Two small motors lie across a robot's forearm, each driving a belt, and each needs a carrier that holds it over a window and lets the fitter set the belt's tension by 2 mm either way along the forearm. With the motor's axis as datum, x across the forearm and y along it, the motor has a 40 mm flange with a spigot 30 mm in diameter and 2.5 high and four M4 threads on a 46 mm circle at 45°; the window is 62 mm wide, the recessed floor round it 86 mm wide, and M4 threads lie in that floor at (±36.5, ±17). The belt pulley turns 11 mm above the motor's face with a peak pull of about 50 N; 600 carriers a year.

Everything here lies in one plane, so a flat laser-cut plate is enough. I use 3 mm DC01, zinc plated. It is thicker than the 2.5 mm spigot, which therefore stays below the surface, and the 50 N pull hardly loads it.

At 84 by 54 mm it bridges the 62 mm window and keeps 1 mm from each wall of the recess. The hole for the spigot is 30.3 mm and centres the motor, with four 4.5 mm holes round it for the motor's screws.

The adjustment is in the four outer holes. They are slots, 4.5 mm wide and 4 mm longer than that, so the plate slides 2 mm each way along the forearm. The fitter pulls the motor back, then tightens four screws. M4 heads end 7 mm above the motor's face, clear of the pulley at 11.

The part in build123d (millimetres):

```python
"""Motor plate."""

import math
from collections import namedtuple
from build123d import *

LEAD_IN = 0.4  # chamfer of seats and spigots
CLEARANCE = {3: 3.4, 4: 4.5, 5: 5.5, 6: 6.6, 8: 9, 10: 11, 12: 13.5, 16: 18}
X = Vector(1, 0, 0)
Y = Vector(0, 1, 0)
SIDE = Plane((0, 0, 0), x_dir=X, z_dir=-Y)  # sketches in x and z


def polar(radius, degrees):
    return radius * math.cos(math.radians(degrees)), radius * math.sin(math.radians(degrees))


def corners(width, height):
    return [(-width / 2, -height / 2), (width / 2, -height / 2), (width / 2, height / 2), (-width / 2, height / 2)]


def oblong(x0, x1, y0, y1, radius=0):
    """The corners of a rectangle, for outline."""
    return [(x, y, radius) if radius else (x, y) for x, y in ((x0, y0), (x1, y0), (x1, y1), (x0, y1))]


Motor = namedtuple("Motor", "flange corner plate spigot circle body cap cap_length shaft collar shoulder shaft_length rotor stack")
WRIST_MOTOR = Motor(40, 54, 7, 30, 46, 78, 38, 22, 8, 11, 11, 22, 18, 38)  # J5, J6: 100 W, 0.32 N m
PLATE, TENSION = 3, 2  # thickness of motor plates; travel of their slots each way
MOTOR_PLATE_SIZE, MOTOR_PLATE_SPOTS = (84, 54), corners(73, 34)


def outline(points, plane=Plane.XY):
    """A face from corners (x, y), or (x, y, radius) where they are rounded."""
    spots, bends = [Vector(p[0], p[1]) for p in points], []
    for k, (spot, point) in enumerate(zip(spots, points)):
        back, on = (spots[k - 1] - spot).normalized(), (spots[(k + 1) % len(spots)] - spot).normalized()
        if len(point) > 2:
            half = math.radians(back.get_angle(on)) / 2
            reach = point[2] / math.tan(half)
            bends.append((spot + back * reach, spot + (back + on).normalized() * (point[2] / math.sin(half) - point[2]), spot + on * reach))
        else:
            bends.append((spot,))
    edges = []
    for bend, following in zip(bends, bends[1:] + bends[:1]):
        if len(bend) > 1:
            edges.append(Edge.make_three_point_arc(*bend))
        if (following[0] - bend[-1]).length > 1e-5:
            edges.append(Edge.make_line(bend[-1], following[0]))
    face = Face(Wire(edges))
    return plane * (face if face.normal_at().Z > 0 else Face(Wire([edge.reversed() for edge in reversed(edges)])))


def spun(profile, place=Location()):
    """A body of revolution about the z of place, from corners (r, z)."""
    return Solid.revolve(outline(profile, SIDE), 360, Axis.Z).moved(place)


def cut(*sets):
    """Cuts sets of holes in the piece that is being built."""
    tools = []
    for holes in sets:
        r, depth = holes.d / 2, holes.depth
        if holes.kind == "tapped":
            core, tip = r - holes.pitch / 2, depth + 2 * holes.pitch
            profile = [(0, 0), (r, 0), (r, -depth), (core, -depth), (core, -tip), (0, -tip - core * math.tan(math.radians(20)))]
        elif holes.kind == "seat":
            profile = [(0, 0), (r + LEAD_IN, 0), (r, -LEAD_IN), (r, -depth), (0, -depth)]
        else:
            profile = oblong(0, r, -depth, 0)
        tool = spun(profile)
        tools += [tool.moved(place) for place in holes.places]
    if tools:
        add(tools, mode=Mode.SUBTRACT)


def slot(x, y, d, along_x=0.0, along_y=0.0):
    return oblong(x - d / 2 - along_x, x + d / 2 + along_x, y - d / 2 - along_y, y + d / 2 + along_y, d / 2)


def round_holes(spots, d):
    return [slot(x, y, d) for x, y in spots]


def motor_spots(motor):
    return [polar(motor.circle / 2, angle) for angle in (45, 135, 225, 315)]


Flat = namedtuple("Flat", "outline openings thickness")
MOTOR_PLATE_FLAT = Flat([(x, y, 4) for x, y in corners(*MOTOR_PLATE_SIZE)],
                        [slot(0, 0, WRIST_MOTOR.spigot + 0.3), *round_holes(motor_spots(WRIST_MOTOR), CLEARANCE[4]), *(slot(x, y, CLEARANCE[4], along_y=TENSION) for x, y in MOTOR_PLATE_SPOTS)], PLATE)


def flat_piece(flat, *sets):
    with BuildPart() as part:
        with BuildSketch():
            add(outline(flat.outline))
            add([outline(opening) for opening in flat.openings], mode=Mode.SUBTRACT)
        extrude(amount=flat.thickness)
        cut(*sets)
    return part.part


result = flat_piece(MOTOR_PLATE_FLAT)
```
